Design the seat that joins a drone's motor to the end of its arm. Measure from the motor's mounting face, on the rotor axis.

The motor's base is 33 mm across, with four M3 threads, 4 mm deep, on a 25 mm circle at 45° to the arm. A 7 mm shaft clip hangs 1.6 mm below it. Four air holes of 7.8 mm lie on an 11.2 mm radius, in line with the arm and across it. Three 2.3 mm wires leave the arm and rise through the outboard one, in a nylon sleeve 7.75 mm across that reaches 2 mm below the face and keeps them off the metal; the motor draws cooling air through the others.

The arm is a tube 11.1 mm across. Its axis crosses the rotor axis 9.5 mm down, falls 5° toward the hull, and the tube ends 0.5 mm past the crossing. A brace's flat eye is screwed on from below, M3, 18.5 mm down and 4 mm inboard; the same screw enters a hole in the tube.

Thrust is 13 N up, torque 0.24 N·m. Dry air, dust. 80 a year.

The piece is round apart from the tube's bore, so I turn it from 6061-T6 bar and mill it hollow from below. It is 46 mm across at the foot and 41.5 above, with 1 mm walls and a 2 mm deck. The motor drops into a recess 1 mm deep that centres it, and M3 × 6 screws from below fill its threads.

One rib, 13.2 mm wide, crosses the hollow from the inboard side and stops 1 mm past the axis. It holds the tube in an 11.2 mm bore for gluing. The bore breaks out at the rib's end, so the wires turn up there. The rib leaves 1 mm beside the tube, but only about 0.3 mm where it is cut back for two screw heads; the glued tube supports it there.

Three air holes match the motor's. The fourth would land on the rib. A 9 mm recess clears the shaft clip, and 3 mm of metal under the bore takes the brace's thread.

The model, in CadQuery:

```python
"""Pod. The origin is on the rotor axis at the underside; the motor's mounting face is at z = 18.5, and x points outward along the arm."""

import math
import cadquery as cq

SIDES = (-1, 1)  # right, left
LEAD = 0.3
M3_HOLE = 3.4


def pairs(*spots):
    """Each spot on the right and on the left."""
    return [(x, side * y) for x, y in spots for side in SIDES]


def corners(length, width, x=0):
    return pairs((x - length / 2, width / 2), (x + length / 2, width / 2))


SPAR_Z, ARM_RISE = 235, 5
BRACE_X = -4
POD_Z, POD_D, POD_STEP, POD_NECK, POD_H, POD_SEAT = 226, 46, 10.5, 41.5, 19.5, 1
POD_WALL, POD_DECK, POD_RIB, POD_RIB_END, POD_CORNER, POD_RECESS = 1, 2, 13.2, 1, 3, (9, 2.6)
POD_BORE, POD_SCALLOP = 11.2, 5.8  # for the spar; for a motor screw's head
MOTOR_CIRCLE = 25  # the usual four M3
MOTOR_SCREWS = corners(MOTOR_CIRCLE / math.sqrt(2), MOTOR_CIRCLE / math.sqrt(2))
BASE_D = 33
AIR_R = 11.2
AIR_D = 7.8


def pod_pocket(diameter, depth):
    """The hollow under the pod's deck, round the rib that holds the spar."""
    rib = cq.Workplane("XY").center(POD_RIB_END - POD_D / 2, 0).rect(POD_D, POD_RIB).extrude(depth)
    scallops = cq.Workplane("XY").pushPoints(MOTOR_SCREWS[:2]).circle(POD_SCALLOP / 2).extrude(depth)
    return (
        cq.Workplane("XY")
        .circle(diameter / 2 - POD_WALL)
        .extrude(depth)
        .cut(rib)
        .edges("|Z")
        .edges("<X")
        .fillet(POD_CORNER)
        .edges("|Z")
        .filter(lambda e: abs(e.Center().x - POD_RIB_END) < 0.01)
        .fillet(0.5)
        .union(scallops)
    )


POD_PROFILE = [(POD_D / 2 - 0.5, 0), (POD_D / 2, 0.5), (POD_D / 2, POD_STEP - 1), (POD_D / 2 - 1, POD_STEP), (POD_NECK / 2, POD_STEP), (POD_NECK / 2, POD_H - 1.2), (POD_NECK / 2 - 1.2, POD_H)]
POD_POCKETS = [(POD_D, POD_STEP - 1.5), (POD_NECK, POD_H - POD_SEAT - POD_DECK)]  # outside diameter and depth
POD_SEAT_D = BASE_D + 0.1
SPAR_WAY = cq.Vector(math.cos(math.radians(ARM_RISE)), 0, math.sin(math.radians(ARM_RISE)))
POD_BORE_END = cq.Plane(
    origin=cq.Vector(0, 0, SPAR_Z - POD_Z) + SPAR_WAY * (POD_RIB_END + 1.5),
    xDir=(0, 1, 0),
    normal=SPAR_WAY,
)

seat, recess = POD_H - POD_SEAT, POD_RECESS
pod = (
    cq.Workplane("XZ")
    .polyline([(0, 0), *POD_PROFILE, (POD_SEAT_D / 2 + LEAD, POD_H), (POD_SEAT_D / 2, POD_H - LEAD), (POD_SEAT_D / 2, seat), (recess[0] / 2, seat), (recess[0] / 2, seat - recess[1]), (0, seat - recess[1])])
    .close()
    .revolve(360, (0, 0, 0), (0, 1, 0))
)
for diameter, depth in POD_POCKETS:
    pod = pod.cut(pod_pocket(diameter, depth))

deck = cq.Workplane("XY", origin=(0, 0, seat))
screws = deck.pushPoints(MOTOR_SCREWS).circle(M3_HOLE / 2).extrude(POD_DECK + 0.5, both=True)
air = deck.polarArray(AIR_R, -90, 180, 3).circle(AIR_D / 2).extrude(POD_DECK, both=True)
bore = cq.Workplane(POD_BORE_END).circle(POD_BORE / 2).extrude(-POD_D)
brace = cq.Workplane("XY").center(BRACE_X, 0).circle(1.5).extrude(SPAR_Z - POD_Z)

result = pod.cut(screws).cut(air).cut(bore).cut(brace)
```
